The robot's crown is a removable lid over the servos in its head, made in two halves that are joined along the middle. You're doing the left half; the right one will be its mirror image. One of each.

Datum: the head's turning axis, at the seam where the lid sits on face and rear skull. There the head's outline is an oval from 84 mm behind the axis to 107 mm ahead, and 72 mm to the side. From the seam the lid closes in a natural dome, at most 85 mm high. The eye drive stands 15 mm above the seam inside.

The rear skull has a lug for one 2.9 mm tapping screw from the side, 12 mm ahead of the axis and 7 mm up. Its outer face is 65.8 mm from the middle. A 130 g wig covers everything, so nothing may stand out. It's handled whenever the head is serviced.

The lid carries only a wig and some handling, so it is a thin shell whose shape is all that counts. Printing in ABS gives the dome without a mould, and the halves can be glued. It is printed standing on its seam.

The wall is 2.8 mm, stiff enough to grip and wide enough at the middle joint for glue. The dome rises 74 mm, which clears the eye drive easily.

One screw a side holds the finished crown, so it comes off with two. Inside the wall, a pad 14 mm wide and 14 mm high reaches in to 66 mm from the middle, just short of the lug, so the screw clamps the two together without bending the shell. A 6.2 mm recess takes the head down to a seat 69 mm out. That leaves 3 mm of plastic under the head, and the head about level with the skull, where the wig won't catch. The screw's hole is 3.4 mm.

The part in build123d (millimetres):

```python
"""Top skull left. The head turns about the z axis, x points ahead and y to the left; the seam lies at z = 95."""

import functools
import math
from build123d import *

CLEAR = {2.2: 2.5, 2.9: 3.4, 3.9: 4.5, 2.5: 2.9, 3: 3.4, 4: 4.5, 5: 5.5, 6: 6.6, 8: 8.5, 10: 11}  # clearance holes
HEAD_SKIN = ((-45, 70, 90, -10, 10, 2.1), (-40, 46, 95, -23, 23, 2.2), (-30, 20, 97, -37, 37, 2.2), (-15, -7, 99, -50, 50, 2.3), (0, -37, 101, -58, 58, 2.3), (25, -64, 104, -66, 66, 2.45),
             (50, -78, 106, -70, 70, 2.55), (75, -84, 108, -72, 72, 2.6), (100, -84, 107, -72, 72, 2.5), (125, -76, 98, -67, 67, 2.35), (147, -58, 78, -54, 54, 2.2), (161, -34, 54, -36, 36, 2.1), (169, -4, 24, -12, 12, 2))
HEAD_WALL = 2.8
BROW_Z = 95
CROWN_SCREW, CROWN_PAD = (12, 69, 102), 66  # under the wig
ADD, CUT, KEEP = Mode.ADD, Mode.SUBTRACT, Mode.INTERSECT
X, Y, Z = Vector(1, 0, 0), Vector(0, 1, 0), Vector(0, 0, 1)
DOWN = (Align.CENTER, Align.CENTER, Align.MAX)
BOTH = (1, -1)
FAR = 400


def sin(degrees):
    return math.sin(math.radians(degrees))


def cos(degrees):
    return math.cos(math.radians(degrees))


def frame(origin, z=Z, x=None):
    """A place: its origin, and where its z and x point."""
    z = Vector(z).normalized()
    return Location(Plane(origin, x_dir=x if x is not None else Y if abs(z.X) > 0.9 else X - z * z.X, z_dir=z))


def block(x0, x1, y0, y1, z0, z1, mode=ADD):
    with Locations(((x0 + x1) / 2, (y0 + y1) / 2, (z0 + z1) / 2)):
        Box(abs(x1 - x0), abs(y1 - y0), abs(z1 - z0), mode=mode)


def bore(seats, d, depth, start=0, mode=CUT):
    """Holes down from the seats of screw heads."""
    with Locations(*[seat * Pos(0, 0, -start) for seat in seats]):
        Cylinder(d / 2, depth - start, align=DOWN, mode=mode)


def between(rows, z):
    """The row at z, on curves through the given rows that never overshoot them."""
    rows = sorted(rows)
    rates = [[(v - u) / (b[0] - a[0]) for u, v in zip(a, b)] for a, b in zip(rows, rows[1:])]
    slopes = [rates[0], *([2 * p * q / (p + q) if p * q > 0 else 0 for p, q in zip(a, b)] for a, b in zip(rates, rates[1:])), rates[-1]]
    k = max([0, *(i for i in range(len(rows) - 1) if rows[i][0] <= z)])
    h = rows[k + 1][0] - rows[k][0]
    t = (z - rows[k][0]) / h
    return [(1 + 2 * t) * (1 - t) ** 2 * a + t * (1 - t) ** 2 * h * p + t * t * (3 - 2 * t) * b + t * t * (t - 1) * h * q for a, b, p, q in zip(rows[k], rows[k + 1], slopes[k], slopes[k + 1])]


def rim_point(row, angle):
    z, x0, x1, y0, y1, full = row
    r = (abs(cos(angle)) ** full + abs(sin(angle)) ** full) ** (-1 / full)
    return Vector((x0 + x1) / 2 + (x1 - x0) / 2 * r * cos(angle), (y0 + y1) / 2 + (y1 - y0) / 2 * r * sin(angle), z)


def ring(points):
    return Wire([Edge.make_spline(points, periodic=True, parameters=list(range(len(points) + 1)))])


CROWN_SEAT = frame(CROWN_SCREW, Y)


def crown(wall=0.0):
    """The top of the skull, a wall's thickness further in; its sections crowd toward the top."""
    low, top = HEAD_SKIN[7][0], HEAD_SKIN[-1][0]
    rows = [between(HEAD_SKIN, low + (top - low) * sin(6.5 * k) / sin(78)) for k in range(13)]
    inward = lambda k, z, *sides: (z - wall * sin(7 * k), *(v + s * wall * cos(6 * k) for v, s in zip(sides, 2 * BOTH)), sides[4])
    return Solid.make_loft([ring([rim_point(inward(k, *row), 189 + 18 * n) for n in range(20)]) for k, row in enumerate(rows)])


@functools.cache
def make_top_skull_left():
    with BuildPart() as shell:
        block(-FAR, FAR, 0, FAR, BROW_Z, FAR)
        add(crown(), mode=KEEP)
        add(crown(HEAD_WALL), mode=CUT)
        x, y, z = CROWN_SCREW
        block(x - 7, x + 7, CROWN_PAD, y + 1.2, BROW_Z, z + 7)
        bore([CROWN_SEAT], CLEAR[2.9], 5)
        bore([CROWN_SEAT], 6.2, 0, -10)
    return shell.part


result = make_top_skull_left()
```
